This part closes the body of a palm-sized folding quadcopter and holds its four arms down. Datum: table z = 0, centreline x = 0, +y toward the tail; mm.

- Lower body: rim at z 22.3, x ±17.1. Hinge posts, 4.0 diameter, at (±24, ±30), tops at z 20.9, piloted for 1.4 screws. Two screws rise through bosses at (±13.8, 20.7), z 19.
- Arms: tops at z 19.95. Open, they sweep 32° toward nose or tail. They fold through 111°, and must click at both ends into 45° notches, 0.45 deep, in an 8.7 disc at z 14.4 to 16. At both ends a notch faces inboard, in line with the open arm.
- Flight board: top z 21.7, 1.6 holes at (0, ±15.8).
- Battery: top z 19.5, kept down. Latch 14 wide, top z 22.3; its barb, 0.95 higher, faces the tail at y 32.2.
- Nose piece: top z 24.95, 2.15 sockets at (±5, -41.1).
- Button: 6 diameter at (0, 10.4).
- Camera: hangs on two 2.0 pins at y -33.6, z 17.2, which end at x ±11.8 and lie in slots open at the top; kept down.
- Folded blades pass at z 27.5.
- Landing: 33 N upward, 6 outboard of a hinge.
- 200,000 a year.

The shell has to clamp four hinges and also make them click. Moulding it in ABS lets one piece do both, with a main wall of 1.0 mm and the roof at z 27, under the blades.

Each upper lug has a 4.3 mm socket for its post. The 0.3 mm of play lets all four posts enter at once, and a screw from above then ties lug to post against the 33 N.

Behind each hinge hangs a blade 0.9 mm thick at its tip, tapering from 6 to 3.2 mm wide. In a notch it stands bent back by 0.3 mm, which should seat the nose with about 1.5 N; that is to be tested. A window above the nose lets the mould's steel form its top, so no slide is needed.

Two pegs pass through the flight board's holes and end 0.25 mm above the battery. They locate the one and keep down the other. The tail wall has a notch whose lintel overlaps the latch's barb by 0.65 mm.

CAD program (CadQuery, mm):

```python
"""Top shell."""

import cadquery as cq
from math import atan2, cos, radians, sin, tan

WALL = 1.0
DRAFT = 0.6
SHUT_OFF = 3.2  # lean of an opening's edge at which the mould's halves meet
CORNER_R, ROOT_FILLET = 0.5, 0.3  # inside corners between walls, and at the roots of ribs and posts
PLAY = 0.1
FAR = 60  # length of a cut that runs right through
HINGE_X, HINGE_Y = 24, 30
ARM_SWEEP = 32
LUG_R = 6.1
LUG_REACH = 17
FORK_TOP = 20.1
SPLIT = 22.3
ARM_SEAM = 16
ARM_EAVES = 18.2
ARM_HALF = 3.6
ARM_ROOF = 2.2
ROOT_R = 4.35
STOP_R, STOP_FROM = ROOT_R + 2 * PLAY, -2.5  # inside of the fork's wall where it is the open stop
POST_D, POST_TOP, COLLAR_D, COLLAR_TOP = 4.0, 20.9, 5.8, 23.5
POST_PLAY = 0.3  # in the upper lug: the four posts go in at once
DETENT_DEPTH, DETENT_PRESET, DETENT_FLANK, DETENT_R = 0.35, 0.3, 45, 0.4
DETENT_WIDE, DETENT_THICK, DETENT_FACE, DETENT_ROOT = 6, 0.9, 5.3, 23.6
DETENT_TIP_WIDE, DETENT_ROOM = 3.2, 1.35  # the blade narrows toward its nose; the room behind it
NOSE_HALF, NOSE_BOTTOM, NOSE_TOP = 0.9, 14.5, 15.9
MARK_D, MARK_DEEP, MARK_AT = 1.4, 0.2, 4.4  # a dot on two of the lugs, whose arms take the propellers that are dotted too
REAR_SCREWS = [(13.8, 20.7), (-13.8, 20.7)]
BOSS_FACE = 19
PILOT_D = 1.1
CLEAR_D = 1.6
HEAD_ROOM = 2.9
BOSS_D = 3.2
PILOT_DEEP = 4.7
RIB = 0.9
BROW_NOSE = -45.6
BROW_ARC = 50
BROW_TOP = 25.1
BROW_CORNER, BROW_FLANK = (10.9, -44.3), (19.3, -35.9)
BROW_PIN, BROW_PIN_D, BROW_SOCKET_TOP = (5, -41.1), 2, 23
HOOD_EAVES, HOOD_FLANK_END, HOOD_END = 25.9, -27, -20
ROOF, ROOF_HALF, EAVES, EAVES_HALF, CANOPY_END = 27, 13.2, 23.7, 17.1, 33.5
SHOULDER_TOP, WIRE_POST, WIRE_POST_END = 24.6, (0, -31.8), 17.2
TAIL_EAVES, KEEPER_X, KEEPER_FROM = 24.3, 8.2, 21  # the rear motors' leads pass in front of the keepers
BUTTON_AT = (0, 10.4)
BUTTON_D = 6
PIVOT_Y = -33.6
PIVOT_Z = 17.2
PIVOT_D = 2
PIVOT_END = 11.8
PACK_SEAM = 18.5
PACK_TOP = PACK_SEAM + WALL
CAP_HALF = 15.7
LATCH_HALF = 7
LATCH_TOP = 22.3
LATCH_LINTEL = LATCH_TOP + 0.3
SKIRT_BOTTOM = PACK_TOP + 0.25
BOARD = 0.8
FLIGHT_Z = 20.9
FLIGHT_PEGS = [(0, -15.8), (0, 15.8)]
CORNERS = [(1, 1), (-1, 1), (-1, -1), (1, -1)]
HINGE = cq.Location((HINGE_X, HINGE_Y, 0), (0, 0, 1), ARM_SWEEP)  # x runs along the open rear arm, y toward the fork's closed side
FACET_TURN = atan2(BROW_FLANK[1] - BROW_CORNER[1], BROW_FLANK[0] - BROW_CORNER[0])


def lean(height, angle=DRAFT):
    return height * tan(radians(angle))


def put(part, place):
    return cq.Workplane(obj=part.val().moved(place))


def pair(part):
    return part.mirror("YZ", union=True)


def four(part):
    return pair(part).mirror("XZ", union=True)


def mirrored(half):
    """An outline from its right half."""
    return half + [(-x, y) for x, y in half[::-1] if x]


def trim(part, at, normal, inset=0):
    """Keeps what lies on the normal's side of a plane through the point, moved in by the inset."""
    way = cq.Vector(*normal).normalized()
    return part.intersect(cq.Solid.makeCylinder(4 * FAR, 4 * FAR, cq.Vector(*at) + way * inset, way))


def block(x0, x1, y0, y1, z0, z1):
    return cq.Workplane(origin=(x0, y0, z0)).box(x1 - x0, y1 - y0, z1 - z0, centered=False)


def pin(at, d, root, tip, draft=DRAFT):
    """A round post or hole of diameter d at its tip, drafted toward its root."""
    base, way = cq.Vector(*at, root), cq.Vector(0, 0, 1 if tip > root else -1)
    high = abs(tip - root)
    if draft:
        return cq.Workplane(obj=cq.Solid.makeCone(d / 2 + lean(high, draft), d / 2, high, base, way))
    return cq.Workplane(obj=cq.Solid.makeCylinder(d / 2, high, base, way))


def rib(x0, x1, y0, y1, root, tip, draft=DRAFT):
    """A rib or pocket of the given plan at its tip, drafted toward its root."""
    more = lean(abs(tip - root), draft)
    return (
        cq.Workplane(origin=((x0 + x1) / 2, (y0 + y1) / 2, root))
        .rect(abs(x1 - x0) + 2 * more, abs(y1 - y0) + 2 * more)
        .extrude(tip - root, taper=draft)
    )


def blend(part, ribs, least=0, radius=ROOT_FILLET):
    """Adds ribs or posts to the part, and rounds the edges at their roots that are longer than least."""
    old = cq.Compound.makeCompound(part.edges().vals() + ribs.edges().vals())
    box = ribs.val().BoundingBox()
    near = cq.selectors.BoxSelector((box.xmin, box.ymin, box.zmin), (box.xmax, box.ymax, box.zmax))

    def is_root(edge):
        middle = cq.Vertex.makeVertex(*edge.positionAt(0.5).toTuple())
        return edge.Length() > least and old.distance(middle) > 1e-3

    return part.union(ribs).edges(near).filter(is_root).fillet(radius)


def arm_place(sx, sy):
    return cq.Location((sx * HINGE_X, sy * HINGE_Y, 0), (0, 0, 1), 90 * (1 - sx) + sx * sy * ARM_SWEEP)


def lead_in(at, d, z, way, size=0.3):
    """The chamfer at the mouth of a hole that runs from z along way."""
    return cq.Workplane(obj=cq.Solid.makeCone(d / 2 + size, d / 2 - PLAY, size + PLAY, cq.Vector(*at, z), cq.Vector(0, 0, way)))


def lug(radius):
    """A hinge lug along its arm."""
    return (
        cq.Workplane(origin=(0, 0, FORK_TOP))
        .moveTo(0, radius)
        .lineTo(-LUG_REACH, radius)
        .lineTo(-LUG_REACH, -radius)
        .lineTo(0, -radius)
        .threePointArc((radius, 0), (0, radius))
        .close()
        .extrude(SPLIT - FORK_TOP)
    )


def pilot(at, mouth, way):
    """The hole of a tapping screw, from its mouth along way."""
    return pin(at, PILOT_D - 0.05, mouth, mouth + way * PILOT_DEEP).union(lead_in(at, PILOT_D, mouth, way, 0.15))


def canopy(inset=0.0, bottom=SPLIT):
    """Spine and hood of the top shell; with an inset, the room under them."""
    draft = lean(1)
    spine = block(-FAR, FAR, HOOD_FLANK_END - 2, FAR, bottom, ROOF - inset)
    for side in (1, -1):
        spine = trim(spine, (side * EAVES_HALF, 0, SPLIT), (-side, 0, -draft), inset)
        spine = trim(spine, (side * EAVES_HALF, 0, EAVES), (-side * (ROOF - EAVES), 0, ROOF_HALF - EAVES_HALF), inset)
        spine = trim(spine, (side * ROOF_HALF, 16, ROOF), (-side * 0.5, -0.2, -1), inset)
    spine = trim(spine, (0, CANOPY_END, SPLIT), (0, -1, -draft), inset)
    spine = trim(spine, (0, CANOPY_END, TAIL_EAVES), (0, -0.4, -1), inset)
    if inset == WALL:
        spine = spine.edges().filter(lambda e: e.Length() > CANOPY_END and e.Center().z > SPLIT).fillet(2 * CORNER_R)
        spine = spine.edges().filter(lambda e: e.Center().y > CANOPY_END - 2 * WALL and e.Center().z > SKIRT_BOTTOM).fillet(CORNER_R)

    r, run = BROW_ARC - inset, 5.5
    eaves = HOOD_EAVES - inset * 0.8
    hood = (
        cq.Workplane("XZ", origin=(0, BROW_NOSE + BROW_ARC, 0))
        .polyline([(0, bottom), (r + lean(eaves - bottom), bottom), (r, eaves), (r - run, ROOF - inset), (0, ROOF - inset)])
        .close()
        .revolve(360, (0, 0, 0), (0, 1, 0))
    )
    taper = atan2(BROW_FLANK[0] - EAVES_HALF, HOOD_END - HOOD_FLANK_END)
    for side in (1, -1):
        for at, turn in ((BROW_CORNER, FACET_TURN), (BROW_FLANK, radians(90)), ((BROW_FLANK[0], HOOD_FLANK_END), radians(90) + taper)):
            for slope in (draft, run / (ROOF - HOOD_EAVES)):
                hood = trim(hood, (side * at[0], at[1], HOOD_EAVES), (-side * sin(turn), cos(turn), -slope), inset)
    hood = trim(hood, (0, HOOD_FLANK_END, ROOF), (0, -0.5, -1), inset)
    hood = trim(hood, (0, HOOD_END + 2 - inset, SPLIT), (0, -1, -draft))
    return spine.union(hood)


def stop_hood():
    """Closes the fork over the open arm's sloping back."""
    return (
        cq.Workplane("YZ")
        .polyline([(ARM_ROOF + 0.05, FORK_TOP), (ARM_HALF - 0.45, ARM_EAVES + 0.75), (ARM_HALF - PLAY, ARM_EAVES + 0.75), (ARM_HALF - PLAY, FORK_TOP)])
        .close()
        .extrude(2 * LUG_R)
        .intersect(pin((0, 0), 2 * (LUG_R + PLAY), ARM_SEAM, FORK_TOP, 0))
        .cut(pin((0, 0), 2 * (STOP_R + PLAY), ARM_SEAM, FORK_TOP, 0))
    )


def upper_lug():
    """The top shell's half of a fork, with the shoulder that covers its detent spring and the collar round its screw."""
    inside = lug(STOP_R - PLAY).union(block(-LUG_REACH, STOP_FROM - 2 * PLAY, 0, LUG_R - WALL - PLAY, FORK_TOP, SPLIT))
    shoulder = (
        cq.Workplane(origin=(-8.7, 0, SPLIT))
        .placeSketch(cq.Sketch().rect(10.8, 2 * (LUG_R - WALL + 0.05)).vertices().fillet(2))
        .extrude(SHOULDER_TOP - SPLIT, taper=3)
        .faces(">Z")
        .edges()
        .chamfer(0.6)
    )
    part = (
        lug(LUG_R + PLAY)
        .cut(block(-LUG_REACH, FAR, ARM_HALF - PLAY, FAR, FORK_TOP, SPLIT).cut(inside))
        .union(stop_hood())
        .union(shoulder)
        .union(pin((0, 0), COLLAR_D - 0.4, SPLIT, COLLAR_TOP, 10))
    )
    return (
        put(part, HINGE)
        .intersect(block(0, FAR, HINGE_Y - 12.25, FAR, -FAR, FAR))
        .cut(block(0, CAP_HALF + 0.3, CANOPY_END - 2, FAR, -FAR, FAR))
    )


def vee(tip, radius, bottom, top):
    """The detent's nose or notch: a wedge whose round tip lies that far from the hinge's axis."""
    flank = radians(DETENT_FLANK)
    point = radius * (1 / cos(flank) - 1) - tip
    heel, back = point - NOSE_HALF * tan(flank), -DETENT_FACE - 0.1
    return (
        cq.Workplane(origin=(0, 0, bottom))
        .polyline([(point, 0), (heel, NOSE_HALF), (back, NOSE_HALF), (back, -NOSE_HALF), (heel, -NOSE_HALF)])
        .close()
        .extrude(top - bottom)
        .edges(">X")
        .fillet(radius)
    )


def detent_pocket():
    """The room round the spring, under the shoulder."""
    half = DETENT_WIDE / 2 + WALL
    room = rib(-DETENT_FACE - DETENT_THICK - DETENT_ROOM, WALL - DETENT_FACE, -half, half, ARM_EAVES, DETENT_ROOT)
    room = room.edges(">>Z[1]").fillet(WALL - ROOT_FILLET)
    return put(room.faces(">Z").edges().fillet(ROOT_FILLET), HINGE)


def detent_window():
    """The way of the steel that forms the top of the nose."""
    way = rib(-DETENT_FACE, DETENT_DEPTH + DETENT_PRESET + PLAY - ROOT_R, -NOSE_HALF - 0.05, NOSE_HALF + 0.05, ROOF + 1, NOSE_TOP, SHUT_OFF)
    return put(trim(way, (-DETENT_FACE, 0, NOSE_TOP), (1, 0, lean(1, 0.52))), HINGE)


def detent_spring():
    """A blade that hangs from the shoulder. It is drawn as moulded: in a notch of the arm it stands bent back by the preset.."""
    tip = ROOT_R - DETENT_DEPTH - DETENT_PRESET
    nose = vee(tip, DETENT_R, NOSE_BOTTOM, NOSE_TOP)
    nose = trim(nose, (-tip - DETENT_PRESET - PLAY, 0, NOSE_BOTTOM), (-1, 0, 1))  # lead-in
    leaf = rib(-DETENT_FACE - DETENT_THICK, -DETENT_FACE, -DETENT_WIDE / 2, DETENT_WIDE / 2, DETENT_ROOT + PLAY, NOSE_BOTTOM, 0.52)
    for side in (1, -1):
        leaf = trim(leaf, (0, side * DETENT_TIP_WIDE / 2, NOSE_BOTTOM), (0, side * (NOSE_BOTTOM - DETENT_ROOT), (DETENT_WIDE - DETENT_TIP_WIDE) / 2))
    rim = CORNER_R + 2 * PLAY
    blade = block(-DETENT_FACE - DETENT_THICK - rim, rim - DETENT_FACE, -DETENT_WIDE / 2 - rim, DETENT_WIDE / 2 + rim, DETENT_ROOT, DETENT_ROOT + 2 * PLAY)
    return put(blend(blade, leaf, radius=CORNER_R).union(nose), HINGE)


def latch_notch():
    """The battery's latch passes through it, and its barb catches behind the lintel.."""
    return rib(-LATCH_HALF - 0.4, LATCH_HALF + 0.4, CANOPY_END - 2, FAR, PACK_SEAM, LATCH_LINTEL, SHUT_OFF)


def brow_seat():
    """The room of the brow under the hood."""
    a, b = [(HINGE * cq.Location((x, LUG_R + 0.2, 0))).toTuple()[0] for x in (-10, 0)]
    return (
        cq.Workplane(origin=(0, 0, BROW_TOP - 10))
        .polyline(mirrored([(b[0], -FAR), (b[0], -b[1]), (a[0], -a[1])]))
        .close()
        .offset2D(lean(10, SHUT_OFF), "intersection")
        .extrude(10, taper=SHUT_OFF)
    )


inside = canopy(WALL / 2, 0)
fittings = []
for at in FLIGHT_PEGS:  # they locate the flight board and keep the battery down
    peg = pin(at, CLEAR_D - 0.4, FLIGHT_Z + BOARD + PLAY, SKIRT_BOTTOM, 1.5).edges("<Z").chamfer(0.35)
    fittings.append(pin(at, 2.4, ROOF, FLIGHT_Z + BOARD + PLAY).union(peg))
fittings.append(pair(rib(KEEPER_X, KEEPER_X + RIB, KEEPER_FROM, CANOPY_END, ROOF, SKIRT_BOTTOM)))  # they keep it level on its way in
fittings.append(pair(rib(PIVOT_END - WALL, PIVOT_END, PIVOT_Y - RIB, PIVOT_Y + RIB, ROOF, PIVOT_Z + PIVOT_D / 2 + PLAY, 1)))  # caps of the camera seats
fittings.append(pin(WIRE_POST, 1.2, ROOF, WIRE_POST_END, 3))  # the headlights' leads pass in front of it
for side in (1, -1):
    at = (side * BROW_PIN[0], BROW_PIN[1])
    fittings.append(pin(at, BROW_PIN_D + 1.2, ROOF, BROW_SOCKET_TOP).union(pin(at, BROW_PIN_D, BROW_SOCKET_TOP, BROW_SOCKET_TOP - 2.4, 0)))

part = canopy().cut(brow_seat())
part = part.union(canopy(0, SKIRT_BOTTOM).intersect(block(-CAP_HALF, CAP_HALF, CANOPY_END - 2, FAR, 0, SPLIT)))  # skirt over the battery's mouth
part = part.union(four(upper_lug()))
part = part.cut(canopy(WALL, 0).cut(pair(rib(EAVES_HALF - WALL + 0.1, FAR, -HINGE_Y - 1.7, HOOD_END + 2, ROOF, 0, 0.52))))
for fitting in fittings:
    part = blend(part, fitting.intersect(inside))
part = part.union(pair(pin(REAR_SCREWS[0], BOSS_D, ROOF, BOSS_FACE, 1.5).intersect(inside)))
for y in (-6, 6):  # tabs that line the shells up
    tab = rib(EAVES_HALF - 2.05, EAVES_HALF, y - 1.5, y + 1.5, ROOF, SPLIT - 1.2)
    tab = tab.cut(rib(EAVES_HALF - WALL - 0.12, FAR, -FAR, FAR, SPLIT - 2, SPLIT))
    part = blend(part, pair(tab.intersect(inside)), least=1)
part = part.cut(latch_notch())
part = part.cut(four(detent_pocket())).union(four(detent_spring())).cut(four(detent_window()))
hinge = (HINGE_X, HINGE_Y)
for hole in (
    pin(hinge, POST_D + POST_PLAY, FORK_TOP, POST_TOP, 0),
    lead_in(hinge, POST_D + POST_PLAY, FORK_TOP, 1, 0.2),
    pin(hinge, CLEAR_D, POST_TOP, SPLIT, 0),
    pin(hinge, HEAD_ROOM, ROOF, SPLIT),
):
    part = part.cut(four(hole))
for at in REAR_SCREWS:
    part = part.cut(pilot(at, BOSS_FACE, 1))
for corner in CORNERS[1::2]:
    part = part.cut(put(pin((MARK_AT, 0), MARK_D, SPLIT, SPLIT - MARK_DEEP, 0), arm_place(*corner)))
part = part.cut(pin(BUTTON_AT, BUTTON_D + 0.4, ROOF - 2, ROOF + 1, 0)).cut(lead_in(BUTTON_AT, BUTTON_D + 0.4, ROOF - WALL, 1))

result = part
```
